A robot column is bolted down on a deck only 6 mm thick. We need a piece under the deck to take the bolts and spread their pull.

From the column's axis: its foot above the deck is 300 (x) × 280 (y) × 20 mm, with four M12 bolts at x = ±125, y = ±115. The deck has 13.5 mm clearance holes there. Underneath, cross walls stand with their inner faces at x = ±180 and side walls at y = ±375; the floor is 194 mm below the deck. The bolts go in from above, and nobody can hold a nut below. In a power failure the column can pass on 1,200 Nm. The piece is welded to the deck. One per station, 300 a year.

With no access from below, the thread has to be in the pad itself. In the worst direction 1,200 Nm pulls on two bolts 230 mm from the other pair: 1,200 / 0.23 / 2 = 2.6 kN each. M12 threads through 15 mm of S235 carry that easily and outlast several refittings.

The pad is 340 mm square, so it reaches past the column's foot on every side and loads the deck over a larger area. It leaves 10 mm to each cross wall. The outermost threads keep 45 mm to the edge, and the corners have a 10 mm radius. The plate is laser-cut; the threads are drilled and tapped in a jig, because they must line up with the holes in deck and foot.

CAD program (CadQuery, mm):

```python
"""Column pad."""

import cadquery as cq

PAD = 340
PAD_T = 15
COLUMN_BOLTS = (125, 115)
r = 10

result = (
    cq.Workplane("XY")
    .box(PAD, PAD, PAD_T, centered=(True, True, False))
    .edges("|Z")
    .fillet(r)
    .faces(">Z")
    .workplane()
    .rect(2 * COLUMN_BOLTS[0], 2 * COLUMN_BOLTS[1], forConstruction=True)
    .vertices()
    .hole(12)
)
```
